- Leads a pet treat from the dispenser's drop hole down to an opening under the robot's chin, by gravity alone.
- Datum: the ground below the axle's middle.
- Drop hole: its lower face is 90.5 mm up; it runs from 19 mm behind the axle to 10 mm ahead, 20 mm wide at the rear and 29 mm at the front.
- Fixing: two posts at ±29 mm sideways, 5 mm ahead, ending at 90.5 mm; 2.9 mm screws from below.
- Motors: 20 mm round, along the axle, 50 mm up, right under the chute's path.
- Way out: an opening 43 mm wide, from 47 to 71 mm ahead. The housing's inner face there rises from about 29 to 44 mm.
- Treats: dry pieces from 6 to 18 mm, weighing a few grams.
- Crumbs must not get into the body. 20,000 a year.

The slope has little freedom. The floor must start under the drop hole, clear the motors and end at the rear edge of the opening. That gives nearly 36 degrees, with 0.8 mm between chute and motors. Pieces slide as long as their friction stays under 0.72, which suits dry treats on smooth ABS.

The way is about 26 mm clear, so an 18 mm piece can tumble. It widens downhill, so a piece that has entered cannot wedge further on, and the mould's slide draws out along it. The floor is rounded and gathers pieces in the middle.

The walls are 1.8 mm. The lower end follows the housing's curve 0.5 mm above it, which leaves crumbs hardly a gap.

The chute is moulded with its slope lying level. The screw holes in its two 2.4 mm ears are therefore slots square to the slope, and open with the mould.

The model, in CadQuery:

```python
"""Chute."""

import math
import cadquery as cq

SEAM, NOSE, TAIL = 56, 78, 122.5
FENDER_FRONT, FENDER_REAR = 67.5, 62.5
DOME_HALF = (61, 80, 86)  # this and the next three: in front, on top, behind
DOME_FULL = (1.95, 2.25, 2.4)
BLEND = (19, 12, 5)  # legs of the blend from dome to fender
FLARE = (0.06, 0, -0.15)  # slope of the fender along the axle
SIDE, SIDE_CROWN, SIDE_EDGE, SIDE_END = 96, 0.1, 4.5, 43
SKIN_DRAFT = 0.03
DISH, BELLY = 37.3, 20  # depth of the lower shell's curve, and the height of its flat
DISH_FULL, CHIN_FULL, TAIL_FULL = 1.9, (2, 1.8), (2.65, 3.8)  # across; then in the middle and at the fender
WALL = 2.8
CLEAR = 3.3
AXLE = 50
FLOOR = 92.5
FLOOR_T = 2
CHUTE_SLOPE, CHUTE_FLOOR, CHUTE_TOP, CHUTE_BACK, CHUTE_WALL = 35, 65.5, FLOOR - FLOOR_T, 19.4, 1.8  # the floor's z is taken at y = 0
CHUTE_HALF = 13.5
CHUTE_HIGH = 30.6
CHUTE_EAR_X, CHUTE_EAR_Y, CHUTE_EAR_T = 29, -5, 2.4


def tan(degrees):
    return math.tan(math.radians(degrees))


def polar(r, degrees):
    return r * math.cos(math.radians(degrees)), r * math.sin(math.radians(degrees))


def solve(outside, low, high):
    for _ in range(40):
        mid = (low + high) / 2
        low, high = (low, mid) if outside(mid) else (mid, high)
    return mid


def section(end, inset):
    """Spline poles (x, radius) of the skin's section at the seam, ahead (end 0) or behind (end -1): dome, blend, fender, edge, side."""
    crest = (NOSE, TAIL)[end] - inset
    barrel = (FENDER_FRONT, FENDER_REAR)[end] - inset
    half, n, blend, flare = (sizes[end] for sizes in (DOME_HALF, DOME_FULL, BLEND, FLARE))
    half -= inset * (0.8, 1.1)[end]
    dome = lambda x: crest * max(1 - (x / half) ** n, 0) ** (1 / n)
    fender = lambda x: barrel + flare * (x - 90)
    side = lambda r: SIDE - inset - SIDE_CROWN * (r - AXLE)
    crease = solve(lambda x: dome(x) < fender(x), 0, half)
    leave = solve(lambda x: math.hypot(x - crease, dome(x) - fender(crease)) < blend, 0, crease)
    slope = (dome(leave + 0.01) - dome(leave - 0.01)) / 0.02
    knee = (fender(0) - dome(leave) + slope * leave) / (slope - flare)
    corner, edge = side(fender(side(barrel))), SIDE_EDGE - 0.7 * inset
    land, rim = crease + blend, fender(corner)
    poles = [(x, dome(x)) for x in (leave * math.sin(0.15 * k) / math.sin(1.2) for k in range(9))]
    poles += [((leave + 2 * knee) / 3, (dome(leave) + 2 * fender(knee)) / 3)]
    poles += [(x, fender(x)) for x in ((land + 2 * knee) / 3, land, (land + corner - edge) / 2, corner - edge)]
    poles += [(corner - edge / 5, rim - edge / 12)]
    poles += [(side(r), r) for r in (rim - edge, (rim - edge + SIDE_END) / 2, SIDE_END)]
    return [(-x, r) for x, r in poles[:0:-1]] + poles


def spline(poles, closed=False):
    """The uniform cubic B-spline with these poles, drawn through the points at its knots."""
    p = [cq.Vector(*pole) for pole in poles]
    ring = p + p[:2] if closed else p
    points = [(a + b * 4 + c) * (1 / 6) for a, b, c in zip(ring, ring[1:], ring[2:])]
    if closed:
        return cq.Edge.makeSpline(points, periodic=True, parameters=[float(k) for k in range(len(points) + 1)])
    points[0], points[-1] = p[0], p[-1]
    points[1] = p[1] * (1 / 4) + p[2] * (7 / 12) + p[3] * (1 / 6)
    points[-2] = p[-2] * (1 / 4) + p[-3] * (7 / 12) + p[-4] * (1 / 6)
    tangents = [(p[1] - p[0]) * 3, (p[-1] - p[-2]) * 3]
    return cq.Edge.makeSpline(points, tangents=tangents, parameters=[float(k) for k in range(len(points))], scale=False)


def plan(inset):
    """Spline poles of the seam's outline."""
    front = [(x, -r) for x, r in section(0, inset)]
    return [(front[0][0], 0), *front, (front[-1][0], 0), *section(-1, inset)[::-1]]


def dish_body(inset=0):
    """All below the seam: its outline, drawn in level by level."""
    deep, levels, outline = DISH - inset, [], plan(inset)
    last = math.asin((SEAM - BELLY - inset) / deep)
    for k in range(13):
        depth = deep * math.sin(last * k / 12)
        keep = lambda n: (1 - (depth / deep) ** n) ** (1 / n) * (1 - SKIN_DRAFT * depth * (1 - depth / deep) / 60)
        chin = lambda x: CHIN_FULL[1] + (CHIN_FULL[0] - CHIN_FULL[1]) * math.exp(-((x / 22) ** 2))
        tail = lambda x: TAIL_FULL[0] + (TAIL_FULL[1] - TAIL_FULL[0]) * (x / 85) ** 2
        z = SEAM - depth + (k == 0) * 0.1 * inset
        poles = [(x * keep(DISH_FULL), y * keep(tail(x) if y > 0 else chin(x)), z) for x, y in outline]
        levels.append(cq.Wire.assembleEdges([spline(poles, True)]))
    return cq.Workplane(obj=cq.Solid.makeLoft(levels))


def chute_body(grow, ends):
    """The treats' way between two values of y: a round floor under a flat roof, widening downhill. With grow, that far outside it."""
    wires, thick = [], grow / polar(1, CHUTE_SLOPE)[0]
    bowl = [(0, 0), (0.35, 0), (0.75, 0.13), (0.94, 0.35), (0.98, 0.6)] + ([(1, 1)] if grow else [(1, 0.89), (0.97, 1), (0.72, 1)])  # shares of half width and height
    for y in ends:
        run = CHUTE_BACK - y
        half, high = CHUTE_HALF + 0.097 * run + grow, CHUTE_HIGH + 0.05 * run + 2 * thick
        low = CHUTE_FLOOR + y * (tan(CHUTE_SLOPE) + 0.02) - thick
        poles = [(u * half, y, low + v * high) for u, v in [(-u, v) for u, v in bowl[:0:-1]] + bowl]
        roof = cq.Edge.makeLine(cq.Vector(*poles[-1]), cq.Vector(*poles[0]))
        wires.append(cq.Wire.assembleEdges([spline(poles), roof]))
    return cq.Workplane(obj=cq.Solid.makeLoft(wires, True))


def chute_way(grow, end):
    """The same from y = end up to the drop hole's lower face, shut behind by a wall that stands square to the slope."""
    back = cq.Plane(origin=(0, CHUTE_BACK, CHUTE_TOP), xDir=(1, 0, 0), normal=(0, *polar(1, CHUTE_SLOPE - 1)))
    behind = cq.Workplane(back).workplane(offset=grow).rect(300, 300).extrude(200)
    above = cq.Workplane("XY", origin=(0, 0, CHUTE_TOP)).rect(300, 300).extrude(100)
    return chute_body(grow, (CHUTE_BACK + 12, end)).cut(behind).cut(above)


def make_chute():
    square = cq.Vector(0, tan(CHUTE_SLOPE), -1) * CHUTE_EAR_T  # ears and slots run square to the slope, as the mould opens
    outline = (
        cq.Sketch()
        .rect(2 * CHUTE_EAR_X + 9, 11)
        .vertices()
        .fillet(3)
        .reset()
        .push([(-CHUTE_EAR_X, 0), (CHUTE_EAR_X, 0)])
        .slot(square.y, CLEAR, angle=90, mode="s")
        .reset()
    )
    face = outline.faces().val().moved(cq.Location((0, CHUTE_EAR_Y - square.y / 2, CHUTE_TOP)))
    ears = cq.Workplane(obj=cq.Solid.extrudeLinear(face, square))
    room = cq.Workplane("XY", origin=(0, (35 - 72) / 2, SEAM - 1)).rect(80, 72 + 35).extrude(FLOOR - SEAM + 1)
    return (
        chute_way(CHUTE_WALL, -82)
        .intersect(dish_body(WALL + 0.5).union(room))
        .union(ears)
        .cut(chute_way(0, -85))
    )


result = make_chute()
```
